- Presses a telescope tube into one corner of its square box, and lets it slide when eased.
- Datum: the box's lower left inside corner. The opening is 266.7 mm square and the box 266.7 mm long.
- The tube is paper, 264 mm outside. Clamped, it touches the box's top and right side.
- A cork strip, 28 mm wide and 2 mm thick, goes between this part and the tube, squeezed by 0.3 mm.
- An M10 stud, 40 mm long on a knob under the box, rises through the 18 mm bottom, 30 mm from the left side and midway along the box, and pushes the part up. Its nut's flange and screws stand 2.2 mm above the bottom, 38 mm across.
- Clamped, the part should sit about 6 mm above the bottom, so that it can drop to free the tube.
- Indoors and out, damp. 50 a year.

A block that slides up the left wall can push the tube diagonally if its upper corner is cut at 45°. I saw it from beech, which is hard enough for a stud's tip to bear on.

The section is 50 mm square. Clamped, the tube's axis stands 133.7 mm from the bevel: 132 of tube and 1.7 of cork. With the block 6 mm up, that leaves flats of 24.3 mm beside the bevel. The bevel is then 36 mm wide and holds the 28 mm cork. A length of 160 mm spreads the grip along the paper.

The stud enters a 10.5 mm socket, 11 mm deep and 30 mm from the wall face, which keeps the block from wandering along the box. Eased, the block drops 3.8 mm to the nut's screws and opens about 2.4 mm at the tube.

The part in FreeCAD (millimetres):

```python
"""Clamp wedge. The origin is its own lower left edge at mid-length: clamped, 6 mm above the box's corner. y points up."""

from math import sqrt
import FreeCAD as App
import Part
from FreeCAD import Vector

INCH = 25.4
OPENING = 10.5 * INCH
TUBE_BORE = 10 * INCH
TUBE_WALL = 5
BORE_R = TUBE_BORE / 2
TUBE_R = BORE_R + TUBE_WALL
TUBE_SHIFT = OPENING / 2 - TUBE_R  # up and to the right
WEDGE, WEDGE_L, WEDGE_LIFT = 50, 160, 6  # its section, length and height over the bottom
WEDGE_PAD_T = 2
WEDGE_SQUEEZE = 0.3
WEDGE_LAND = OPENING + 2 * TUBE_SHIFT - sqrt(2) * (TUBE_R + WEDGE_PAD_T - WEDGE_SQUEEZE) - WEDGE_LIFT - WEDGE  # beside the bevel
KNOB_X = 30
KNOB_SOCKET, KNOB_SOCKET_DEPTH = 10.5, 11  # the knob seats after 5 more, before it can crush the tube

WEDGE_SECTION = [(0, 0), (WEDGE, 0), (WEDGE, WEDGE_LAND), (WEDGE_LAND, WEDGE), (0, WEDGE)]

points = [Vector(x, y, -WEDGE_L / 2) for x, y in WEDGE_SECTION]
section = Part.Face(Part.makePolygon(points + points[:1]))
socket = Part.makeCylinder(KNOB_SOCKET / 2, KNOB_SOCKET_DEPTH, Vector(KNOB_X, 0, 0), Vector(0, 1, 0))
wedge = section.extrude(Vector(0, 0, WEDGE_L)).cut(socket)

result = wedge
Part.show(result)
```
